In a shaking tray feeder, this part joins a voice coil's winding to the rod that lifts the tray. Heights are from the face to which the winding is glued, upward.

- Winding: 43 mm bore, 48 mm outside, hanging below the face. It moves with 1 mm of air to a 41 mm pole inside it and a 50 mm cup outside. At the bottom of the stroke the pole's top is 4 mm below the face.
- Rod: 11.95 mm thick, upright on the axis, with an M5 thread in its end.
- Main spring: 62.5 mm inside, 74.5 mm outside, pushing up at height 4 with up to 180 N.
- Counter spring: 28 mm outside, pushing down on top, round the rod.
- At the end of its stroke the part lands on a buffer ring, 51 to 59 mm across.
- The winding's two leads, each 1.3 mm thick, must get out upward, through an insulating bush 4.5 mm outside with a 6.5 mm collar on top.
- Up to 6 g at 15 to 40 Hz; 960 a year.

The part shakes with the tray, so its mass costs coil force. It also sits in a magnet's field. Aluminium 6061 answers both: about 110 g, where steel would be 320 g.

Everything on it but the leads' hole and notch is round and must share one axis, so it is turned from bar. A 42.9 mm spigot centres the winding and so keeps its 1 mm of air. The 61 mm body centres the main spring, and its lower face meets the buffer. A 74 mm flange, 6 mm thick, bears the spring's push.

On top, a recess 12.05 mm wide and 3 mm deep holds the rod upright. One M5 screw clamps it from below, with its head sunk so that it clears the pole. The 4.5 mm hole for the leads is 18 mm off the axis, inside the winding but outside the counter spring. A whole spigot would leave a 1.2 mm wall between hole and winding, and under that wall only 1 mm of air to the pole at the bottom of the stroke, too little for a 1.3 mm lead. So a notch is milled round the hole and out to the spigot's rim, 6 mm wide and the full 3 mm deep. The leads are glued side by side to its roof, where they stay 2.7 mm clear of the pole. The notch is wider than the hole, so that the hole's whole edge, round which the leads bend, can be rounded by 0.5 mm.

CAD program (CadQuery, mm):

```python
"""Coil cap."""

import cadquery as cq

CLEAR = {3: 3.4, 4: 4.5, 5: 5.5, 6: 6.6, 8: 9}
CAP_HEAD = {3: 5.5, 4: 7, 5: 8.5, 6: 10, 8: 13}
FEEDER_BASE_T = 10
STROKE = 6
CUP_D = 61
CUP_H = 38
SEAT_D = 74
SEAT_T = 4
WINDING = (43, 48, 26)
ROD_D = 12
COIL_LEAD = 18
CUP_BUFFER = (51, 59, 2)
ROD_SEAT = 3
SPRING_FITTED = 46


def turned(points):
    """Revolves (diameter, z) points about z."""
    return cq.Workplane("XZ").polyline([(d / 2, z) for d, z in points]).close().revolve(360, (0, 0), (0, 1))


CAP_Z = FEEDER_BASE_T + CUP_H + CUP_BUFFER[2] + STROKE
CAP_H = FEEDER_BASE_T + SEAT_T + SPRING_FITTED - CAP_Z + 6


def make_coil_cap():
    """From the face that the winding is glued to. The winding touches nothing: it has 1 mm to the pole and 1 mm to the cup."""
    spigot, seat = WINDING[0] - 0.1, CAP_H - 6
    cap = (
        turned([(0, -3), (spigot - 1, -3), (spigot, -2.5), (spigot, 0), (CUP_D, 0), (CUP_D, seat), (SEAT_D, seat), (SEAT_D, CAP_H), (0, CAP_H)])
        .faces("<Z").workplane(origin=(0, 0, -3))
        .cboreHole(CLEAR[5], CAP_HEAD[5] + 1, 5 + 0.5)
        .faces(">Z").workplane(origin=(0, 0, CAP_H))
        .hole(ROD_D + 0.05, ROD_SEAT)
        .faces(">Z").workplane(origin=(COIL_LEAD, 0, CAP_H))
        .hole(4.5, CAP_H + 3)
    )
    # The notch lets the leads cross from the winding to their hole, whose edge is rounded for them
    notch = (
        cq.Workplane("XY", origin=(COIL_LEAD - 3, 0, -3))
        .box(WINDING[0] / 2 - (COIL_LEAD - 3), 6, 3, centered=(False, True, False))
        .edges("|Z and <X").fillet(2)
    )
    return cap.cut(notch).edges(cq.selectors.NearestToPointSelector((COIL_LEAD, 0, 0))).fillet(0.5)


result = make_coil_cap()
```
